A tow eye pulls on the tail bar of an underwater vehicle, and this piece spreads the load of the eye's collar and its nut over the bar. The bar is aluminium, painted, 56 mm wide fore and aft and 25 mm high, with long edges rounded to 6 mm. The M10 eye bolt passes fore and aft through it, 12.5 mm below its top, with a 25 mm collar behind and a nut 16 mm across flats in front. The tow line pulls 1,500 N aft and 30° upward; the bar and its bolt slope 4° down toward the stern, so that is 34° from the bolt. Hands and ropes touch the piece, and it lives in salt water. One is made a year.

Two loose washers would spread the load too, but could turn, and would have to be held while the eye goes in. One strap over the bar covers both faces and stays put. It is 2 mm stainless 316, cut flat and bent twice, 40 mm wide, with legs 23 mm deep that stop short of the bar's lower face.

The bar's rounded edges leave a flat 13 mm high. Along the bolt the pull is 1,500 x 0.83 = 1,240 N. Through 2 mm of sheet the nut's load spreads to a patch about 20 mm across. Cut to the flat and less the bolt hole, that is about 150 mm², which makes 8 MPa on the painted aluminium.

Across the bolt the pull is 1,500 x 0.56 = 840 N. It acts at the middle of the eye's ring, 24.5 mm behind the bar, and tips the collar against the rear leg with 20,600 N mm. The patch there is 29 mm wide and 13 mm high, with a section modulus of about 725 mm³ less the hole, which adds 28 MPa at its upper edge and takes as much off at its lower one. A collar can't pull, so the nut's grip must keep it seated. A grip of 10,000 N, about 20 N m on greased threads beyond the drag of the nut's nylon ring, less the pull along the bolt leaves 8,760 N on the patch's 290 mm², or 30 MPa. So the collar stays down, with 2 MPa at its lower edge and 58 MPa at its upper one. Under the nut the grip makes 67 MPa, and at most 75 MPa with the pull. The bar's 6061-T6 yields at about 240 MPa, so it bears both.

Both legs have a 10.5 mm hole in line, 12.5 mm below the bar's top. The inside bends have a radius of 2 mm, equal to the sheet's thickness and smaller than the bar's rounding, so they don't foul it. The legs stand 56.5 mm apart. At 56 mm, the bare bar's own width, paint of about 0.1 mm a face would make the bar 0.2 mm too wide, and the strap would scrape it off on the way down. The other 0.3 mm is for the tolerance of the bends; the nut then draws the legs in. Tumbling takes the sharp edges off for hands and ropes.

CAD program (CadQuery, mm):

```python
"""Tow saddle."""

import cadquery as cq

TAIL_BAR = (56, 25)
TOW_SADDLE = (40, 2, 23)  # width, thickness, depth of its legs
SADDLE_PLAY = 0.5  # for the bar's paint and the bends' tolerance; the nut draws the legs in
CLEAR = {3: 3.4, 4: 4.5, 5: 5.5, 6: 6.6, 8: 9, 10: 10.5, 16: 16.5}


def make_tow_saddle():
    """Straddles the upper tail bar, and spreads the pull of the tow eye and its nut."""
    w, t, leg = TOW_SADDLE
    inside = TAIL_BAR[0] + SADDLE_PLAY
    hollow = (
        cq.Workplane("XY", origin=(0, 0, -leg))
        .box(inside, w, leg, centered=(True, True, False))
        .edges("|Y and >Z")
        .fillet(t)
    )
    return (
        cq.Workplane("XY", origin=(0, 0, -leg))
        .box(inside + 2 * t, w, leg + t, centered=(True, True, False))
        .edges("|Y and >Z")
        .fillet(2 * t)
        .cut(hollow)
        .faces(">X")
        .workplane(origin=(0, 0, -TAIL_BAR[1] / 2))
        .hole(CLEAR[10])
    )


result = make_tow_saddle()
```
